A robot's head turns on a hollow neck through which its leads pass. Heights in mm from the underside of the lower bearing.

- Two ball bearings, bore 25: inner rings from 0 to 7 and from 20.5 to 27.5.
- Drive gear: its hub stands on the upper inner ring. Up to height 38 its bore is 25.25; above that it has two driving flats 28.2 apart, 4 high. It must carry the sleeve's weight.
- Head yoke: a flat plate at height 122, with four 3.2 holes on a 24 circle and a 16 hole for a push-in grommet.
- Six leads of 1.2 to 3 mm pass through.
- The head's slot round the neck is 37 wide at its narrowest.
- Loads: 0.75 N m of twist; 15 N sideways at height 165.
- The sleeve must not lift out. 2,000 a year.

The sleeve is turned from 6061 aluminium tube, because everything on it is round and coaxial except two flats and four threads. The lower 42 mm is 25 mm in diameter for the bearings. Above, it steps to 32 mm, and this shoulder rests on the gear's hub, so the head's weight goes straight into the upper inner ring. A groove under the lower bearing takes a 25 mm retaining ring, which stops the sleeve from lifting.

Two milled flats, 28 mm across and 4.5 mm high, start at the shoulder and take the gear's torque.

The 16 mm bore suits the grommet and passes the leads. At the top it leaves a wall 8 mm thick, room for four M3 threads 8 mm deep on the 24 mm circle.

The sideways 15 N acts about 141 mm above the upper bearing. On a 25/16 mm section that 2.1 N m gives 1.7 MPa, so bearings and leads set the diameters, not strength.

CAD program (CadQuery, mm):

```python
"""Neck sleeve. z = 0 is its lower end, 4 below the underside of the lower bearing.
SLEEVE_Z, SLEEVE_STEP and NECK_TOP are heights above the floor on which the robot stands."""

import cadquery as cq

M3 = 3
CHAMFER = 0.4  # lead-in of bores and shafts
NECK_TOP = 790
SLEEVE_STEP = 706
SLEEVE_HOLES = 12

SLEEVE_STEPS = [(25, 42), (32, NECK_TOP - SLEEVE_STEP)]
SLEEVE_Z = 664
RING_GROOVE = (2.5, 1.3, 23.9)  # near edge, width and diameter on the sleeve
SLEEVE_BORE = 16
SLEEVE_FLATS, SLEEVE_THREAD = (28, 4.5), 8  # flats: across and high

(near, width, d), (across, high) = RING_GROOVE, SLEEVE_FLATS
(inner, step), (outer, length) = SLEEVE_STEPS
top = step + length

sleeve = (
    cq.Workplane("XZ")
    .polyline([
        (inner / 2 - CHAMFER, 0),
        (inner / 2, CHAMFER),
        (inner / 2, near),  # groove for a DIN 471 ring
        (d / 2, near),
        (d / 2, near + width),
        (inner / 2, near + width),
        (inner / 2, step),
        (outer / 2, step),
        (outer / 2, top - CHAMFER),
        (outer / 2 - CHAMFER, top),
        (SLEEVE_BORE / 2 + CHAMFER, top),
        (SLEEVE_BORE / 2, top - CHAMFER),
        (SLEEVE_BORE / 2, CHAMFER),
        (SLEEVE_BORE / 2 + CHAMFER, 0),
    ])
    .close()
    .revolve(360, (0, 0, 0), (0, 1, 0))
)

# flats that the gear drives
flats = (
    cq.Workplane("XY", origin=(0, 0, SLEEVE_STEP - SLEEVE_Z))
    .pushPoints([((across + outer) / 2, 0), (-(across + outer) / 2, 0)])
    .rect(outer, outer)
    .extrude(high)
)

result = (
    sleeve.cut(flats)
    .faces(">Z")
    .workplane(origin=(0, 0, NECK_TOP - SLEEVE_Z))
    .polarArray(SLEEVE_HOLES, 45, 360, 4)
    .cboreHole(2.5, M3, SLEEVE_THREAD, SLEEVE_THREAD + 2)
)
```
